A pump housing stands ahead of a vehicle's first bulkhead on four M6 studs, and something must hold the two 123.5 mm apart on each stud. At the housing the stud runs through a steel sleeve, 10 mm outside and 6.4 mm inside, which ends flush with the flange. At the bulkhead it passes a 6.6 mm hole in 5 mm titanium sheet. Each stud is tightened to about 4 kN; the pump's own side thrust adds only 25 N. The space floods with seawater down to 6,000 m. Eight are needed a year.

A plain tube does this, sawn to 123.5 mm and tumbled to take off the burrs. It is grade 2 titanium like the bulkhead, so the two do not corrode each other.

The 7 mm bore slides over the M6 stud. The outside is 14 mm, which covers the whole end of the steel sleeve: the clamp force passes from metal to metal, and the housing's flange is held but not squeezed. Sleeve and tube touch on a ring from 7 to 10 mm, 40 mm² in area, which sees 100 MPa at 4 kN. The tube itself has 115 mm² and carries 35 MPa.

CAD program (OpenSCAD, mm):

```openscad
// Bow spacer.

$fn = 96;

MID_X = 1420;
BOW_X = 220;
PLATE = 5;
BAY = 280;
END_BAY = 345;
BAY_X = [for (k = [-2:2]) MID_X + k * BAY];
BULKHEAD_X = [BAY_X[0] - BAY / 2 - END_BAY, for (i = [0:2]) BAY_X[i] - BAY / 2];
SPACER_BORE = 7;
JET_FLANGE = [-29, -21];

SPACER_D = 14;
SPACER_L = BULKHEAD_X[0] - PLATE / 2 - BOW_X + JET_FLANGE[0];

eps = 0.01;

module disc(d, z0, z1) {
    translate([0, 0, z0])
        cylinder(d = d, h = z1 - z0);
}

module spacer(d, length, bore = SPACER_BORE) {
    difference() {
        disc(d, 0, length);
        disc(bore, -eps, length + eps);
    }
}

spacer(SPACER_D, SPACER_L);
```
